Design the rotor shaft of a 5,000 rpm servo motor, 10,000 a year. Distances are behind the mounting face. The output end is 16 mm j6 from −40 to −4, with a 5 × 5 × 25 mm key and an M5 thread. A 17 mm lip seal may sit between −2 and 5. Bearings: 20 mm bore, from 9 to 23; 15 mm bore, from 135 to 146. Rotor rings of 24 mm bore are pressed on from 33 to 89.8. A brake hub, 20 mm bore and 12 mm long, starts at 95.3 and has a 6 × 10 mm key. Standard retaining rings hold the front bearing from ahead and the hub from behind. The encoder sits on a 1:10 taper, 10 mm across at 153, drawn on by an M4 screw. Loads are 7.91 N m, 680 N across the shaft at −20, and 130 N pushing on the tip.

C45 bar is turned from both ends, its keyways are milled, and every seat is ground between centres.

A 26 mm collar from 23 to 33 mm stops the front bearing on one side and the rotor rings on the other. From there each step rearward is smaller: 24.04 mm for the rings, 23 mm as the hub's shoulder, 19.98 mm for the hub, a 19.4 mm neck, and 15.01 mm for the rear bearing. So nothing is forced over a seat that it doesn't belong to.

The 24.04 mm seat gives the rings a press fit. The front journal is 20.01 mm. Ahead of it the shaft is 17 mm for the seal, and there, at 5 mm, bending stress peaks: 680 × 25 N mm gives 35 MPa. Peak torque adds 10 MPa of shear in the 16 mm end.

The output keyway is 3 mm deep and runs out through the tip. Both threaded ends have 60° centres for grinding.

The part in CadQuery (millimetres):

```python
"""Shaft."""

from math import radians, tan
import cadquery as cq

LEAD_IN = 0.5
DRILL_POINT = 140
PITCH = {2.5: 0.45, 3: 0.5, 4: 0.7, 5: 0.8}
FRONT_BEARING, FRONT_BEARING_X = (20, 47, 14, 28.6), 9  # 6204, behind the seat for a 17 x 47 x 7 lip seal, size
REAR_BEARING, REAR_BEARING_X = (15, 35, 11, 21.4), 135  # 6202
FRONT_SEAT_X = FRONT_BEARING_X + FRONT_BEARING[2]
SHAFT_RING = (19, 1.3, 1.2)
STACK_X = 36
STACK_L = 50.8
STACK_END_X = STACK_X + STACK_L
CORE_BORE = 24
CORE_FIT = 0.04
BALANCE_T = 3
CORE_SEAT_X, CORE_SEAT_END_X = STACK_X - BALANCE_T, STACK_END_X + BALANCE_T
HUB_X, HUB_L, HUB_BORE, HUB_KEY = 95.3, 12, 20, (6, 10, 3.5)  # DIN 6885 A: width, length, depth in the shaft
SHAFT_D, SHAFT_END_L, SHAFT_TAP, CENTRE_D, REAR_CENTRE_D = 16, 40, (5, 12.5, 16), 6, 4.8
KEY = (5, 25, 3)
KEY_X = -24
TIP_CHAMFER = 0.8
SEAL_LAND_D, SEAL_LAND_X, JOURNAL_X = 17, -3.5, 5
COLLAR_D, HUB_SHOULDER_D, NECK_D, NECK_X, STUB_D = 26, 23, 19.4, 112, 12
JOURNAL_FIT, HUB_PLAY = 0.01, 0.02
TAPER_X, TAPER_L, TAPER_D, TAPER_TIP_D, ENCODER_TAP = 153, 10, 10, 9, (4, 10, 12.5)  # 1:10
SHAFT_BACK_X = TAPER_X + TAPER_L
SHAFT_GROOVES = (FRONT_BEARING_X - SHAFT_RING[1], HUB_X + HUB_L)


def turned(corners):
    """A round piece from its half section (r, z)."""
    return cq.Workplane("XZ").polyline(corners).close().revolve(360, (0, 0, 0), (0, 1, 0))


def point_length(d):
    return d / 2 / tan(radians(DRILL_POINT / 2))


def tapped(d, thread, depth, centre_d):
    """A blind tapped hole with a 60 degree centre, down from z = 0."""
    core = d - PITCH[d]
    centre_depth = (centre_d - d) / 2 / tan(radians(60 / 2))
    return turned([(0, 0), (centre_d / 2, 0), (d / 2, -centre_depth), (d / 2, -thread), (core / 2, -thread),
                   (core / 2, -depth), (0, -depth - point_length(core))])


def shaft_steps():
    """The outline (r, x) from the front end to the rear end."""
    end, land, front, core = (d / 2 for d in (SHAFT_D, SEAL_LAND_D, FRONT_BEARING[0] + JOURNAL_FIT, CORE_BORE + CORE_FIT))
    hub, rear, cone, tip = (d / 2 for d in (HUB_BORE - HUB_PLAY, REAR_BEARING[0] + JOURNAL_FIT, TAPER_D + 0.1, TAPER_TIP_D))
    collar, shoulder, neck, stub, e = COLLAR_D / 2, HUB_SHOULDER_D / 2, NECK_D / 2, STUB_D / 2, LEAD_IN
    journal_end = REAR_BEARING_X + REAR_BEARING[2] + 1
    return [
        (end - TIP_CHAMFER, -SHAFT_END_L), (end, TIP_CHAMFER - SHAFT_END_L),
        (end, SEAL_LAND_X), (land, SEAL_LAND_X + e), (land, JOURNAL_X),
        (front - e, JOURNAL_X), (front, JOURNAL_X + e), (front, FRONT_SEAT_X),
        (collar, FRONT_SEAT_X), (collar, CORE_SEAT_X),
        (core, CORE_SEAT_X), (core, CORE_SEAT_END_X),
        (shoulder, CORE_SEAT_END_X + e), (shoulder, HUB_X),
        (hub, HUB_X), (hub, NECK_X - hub + neck),
        (neck, NECK_X), (neck, REAR_BEARING_X),
        (rear, REAR_BEARING_X), (rear, journal_end - e), (rear - e, journal_end),
        (stub, journal_end), (stub, TAPER_X - 1),
        (cone, TAPER_X - 1), (tip, SHAFT_BACK_X),
    ]


KEY_END_X, KEYWAY_START_X = KEY_X + KEY[1] / 2, -SHAFT_END_L - KEY[0] / 2
KEYWAYS = [(KEY[0], KEY_END_X - KEYWAY_START_X, KEY[2], SHAFT_D, (KEY_END_X + KEYWAY_START_X) / 2), (*HUB_KEY, HUB_BORE, HUB_X + HUB_L / 2)]

shaft = turned([(0, -SHAFT_END_L), *shaft_steps(), (0, SHAFT_BACK_X)])
for x in SHAFT_GROOVES:
    groove = cq.Workplane("XY", origin=(0, 0, x)).circle(COLLAR_D / 2).circle(SHAFT_RING[0] / 2).extrude(SHAFT_RING[1])
    shaft = shaft.cut(groove)
for width, length, depth, d, x in KEYWAYS:
    keyway = cq.Workplane("YZ", origin=(d / 2 - depth, 0, x)).slot2D(length, width, 90).extrude(depth)
    shaft = shaft.cut(keyway)
shaft = shaft.cut(tapped(*SHAFT_TAP, CENTRE_D).rotate((0, 0, 0), (1, 0, 0), 180).translate((0, 0, -SHAFT_END_L)))
shaft = shaft.cut(tapped(*ENCODER_TAP, REAR_CENTRE_D).translate((0, 0, SHAFT_BACK_X)))

result = shaft
```
